The tilting head of a gas stir-fry machine has a hollow side wall, with insulation inside that shields wires and pivot from the fire. Design the outer skin on the left.

Datum: tilt axis; y up, z toward the drum's mouth.
- Outer face at x -198. A flat inner liner lies at x -174, with 20 mm of blanket on it.
- A pivot with a 25 mm spigot enters on the axis. A 2 mm lug inside shares the load of 123 N.
- The front plate meets it along (-17, 229), (-160, 229), (-189, 200) and (-184, 101).
- The hood stands on it at x -186, along a straight line from (123, -100) to (-17, 229).
- The rear cover lies at z -100 and reaches down to y -99. Its M4 screws come in at x -186, y -70 and 95.
- The space must be closed below, behind and on top.
- Degreaser daily. 600 a year.

The neighbours' corners give a six-sided plate, 329 mm long. Three of its edges must close the 24 mm space, so they are folded inward by 24 mm: the underside, the rear and the top. They reach the liner's plane, hold room for the 20 mm blanket, and make the thin plate stiff.

The top flange doubles as the ledge on which the hood stands. The rear one carries the cover, with two 5.4 mm holes for clinched M4 nuts. It stops 15 mm short of the sharp upper corner, to leave room for the brake's punch. The front edges stay flat, because the front plate closes them.

One sheet of 1 mm 304 stainless is enough, since the lug behind it shares the pivot's load; the pivot's hole is 25.1 mm. Laser and brake suit 600 a year, and bare stainless bears daily degreaser.

The model, in build123d:

```python
"""Left cheek."""

import math
from build123d import *

SHEET = 1
CLINCH_HOLE = 5.4
PIVOT_Z = 1084
BUSH_BORE = 25
COOK_ANGLE = 23
CHEEK_X, LINER_X = 198, 174
FACE, TAIL = 229, -100
LEDGE_Z, SILL_Z = 1158, 954  # both lie level while it cooks
BROW, CHIN, THROAT = (-160, FACE), (-189, 200), 101  # the nose's three corners
PUNCH_ROOM = 15  # the cheek's rear flange stops short of the sharp corner
HOOD_TOP = 234
COVER_SCREWS = [(s * x, y) for s in (-1, 1) for x, y in ((186, -70), (186, 95), (80, HOOD_TOP - 11))]
UP = (0, 0, 1)
REAR = (0, 1, 0)
RIGHT = (1, 0, 0)


def sin(degrees):
    return math.sin(math.radians(degrees))


def cos(degrees):
    return math.cos(math.radians(degrees))


def at(point, way=UP, x=None):
    """A place whose z axis points along way."""
    return Location(Plane(origin=point, z_dir=way, x_dir=x or (REAR if way[0] else RIGHT)))


def level(height, z):
    """The head's y at which a level line of the cooking pose crosses its z."""
    return (height - PIVOT_Z - z * sin(COOK_ANGLE)) / cos(COOK_ANGLE)


CHEEK_OUTLINE = [(level(LEDGE_Z, FACE), FACE), BROW, CHIN, (level(SILL_Z, THROAT), THROAT), (level(SILL_Z, TAIL), TAIL), (level(LEDGE_Z, TAIL), TAIL)]


def pierce(d, *places):
    """Round holes through the sheet at each place."""
    with Locations(*places):
        Hole(d / 2, 3)


def flange(start, end, way):
    return [start, end, Vector(end) + Vector(way), Vector(start) + Vector(way)]


def folded(t, *flats):
    """Sheet of thickness t behind its show faces, bent at an inside radius of t.

    The first face runs anticlockwise as seen from outside, and each further one is bent from an earlier one
    along its first side. Other sides that meet stay open as weld seams; a bend that ends in the blank has a relief.
    """
    flats = [[Vector(point) for point in flat] for flat in flats]
    whole = [Face(Wire.make_polygon(flat)) for flat in flats]
    faces, normals, folds = list(whole), [whole[0].normal_at()], []

    def trim(k, start, end, inward, depth):
        faces[k] = faces[k].cut(Face(Wire.make_polygon([start, end, end + inward * depth, start + inward * depth]))).face()

    def into(k, start, end):
        way = (end - start).cross(whole[k].normal_at()).normalized()
        return way if whole[k].is_inside((start + end) / 2 + way * 0.1) else -way

    for child, (start, end, *_) in enumerate(flats[1:], 1):
        parent = next(k for k in range(child) if whole[k].is_inside(start) and whole[k].is_inside(end))
        along, back, ahead = (end - start).normalized(), into(parent, start, end), into(child, start, end)
        angle = math.atan2(-ahead.dot(normals[parent]), -ahead.dot(back))
        normals.append(normals[parent] * math.cos(angle) - back * math.sin(angle))
        setback = (2 * t if angle > 0 else t) * math.tan(abs(angle) / 2)
        for k, inward in ((parent, back), (child, ahead)):
            ends = ((start, -along), (end, along))
            goes_on = [whole[k].is_inside(point + outward * 4 * t + inward * 0.01) for point, outward in ends]
            trim(k, *[point + outward * (0 if on else 4 * t) for (point, outward), on in zip(ends, goes_on)], inward, setback)
            for (point, outward), on in zip(ends, goes_on):
                if on:
                    trim(k, point, point + outward * max(t, 1), inward, setback + t / 2)
        folds.append((parent, child, start, end, back * setback, ahead * setback, angle))

    bent = [{parent, child} for parent, child, *_ in folds]
    for k, flat in enumerate(flats):
        for start, end in zip(flat, flat[1:] + flat[:1]):
            middle, run = (start + end) / 2, (end - start).normalized() * 2 * t
            for other in range(len(flats)):
                if other != k and {k, other} not in bent and whole[other].is_inside(middle):
                    outside_corner = (whole[other].center() - middle).dot(normals[k]) < -0.01
                    gap = t * math.tan(math.radians(normals[k].get_angle(normals[other])) / 2) if outside_corner else 0
                    trim(k, start - run, end + run, into(k, start, end), gap + 0.05)

    solids = [Solid.extrude(face, normal * -t) for face, normal in zip(faces, normals)]
    for parent, child, start, end, back, ahead, angle in folds:
        along, low, high = (end - start).normalized(), 0, (end - start).length
        for k, offset in ((parent, back), (child, ahead)):
            line = [Vector(v) - start - offset for v in faces[k].vertices()]
            reach = [point.dot(along) for point in line if point.cross(along).length < 0.001]
            low, high = max(low, min(reach)), min(high, max(reach))
        root = start + back + along * low
        edge = Face(Wire.make_polygon(flange(root, root + along * (high - low), normals[parent] * -t)))
        centre = root + normals[parent] * (-2 * t if angle > 0 else t)
        solids.append(Solid.revolve(edge, abs(math.degrees(angle)), Axis(centre, normals[parent].cross(normals[child]))))
    return solids[0].fuse(*solids[1:], tol=0.0001).clean()


def toward(start, end, distance):
    return Vector(start) + (Vector(end) - Vector(start)).normalized() * distance


s = -1

corners = [(s * CHEEK_X, y, z) for y, z in CHEEK_OUTLINE]
brow, _, _, throat, heel, nape = corners
inward = (s * (LINER_X - CHEEK_X), 0, 0)
with BuildPart() as side:
    add(folded(SHEET, corners[::s], flange(toward(throat, heel, 1), heel, inward), flange(heel, toward(nape, heel, PUNCH_ROOM), inward),
               flange(toward(nape, brow, 0.5), toward(brow, nape, 1.5), inward)))
    pierce(BUSH_BORE + 0.1, at((s * CHEEK_X, 0, 0), RIGHT))
    pierce(CLINCH_HOLE, *[(x, y, TAIL) for x, y in COVER_SCREWS if s * x > LINER_X])

result = side.part
```
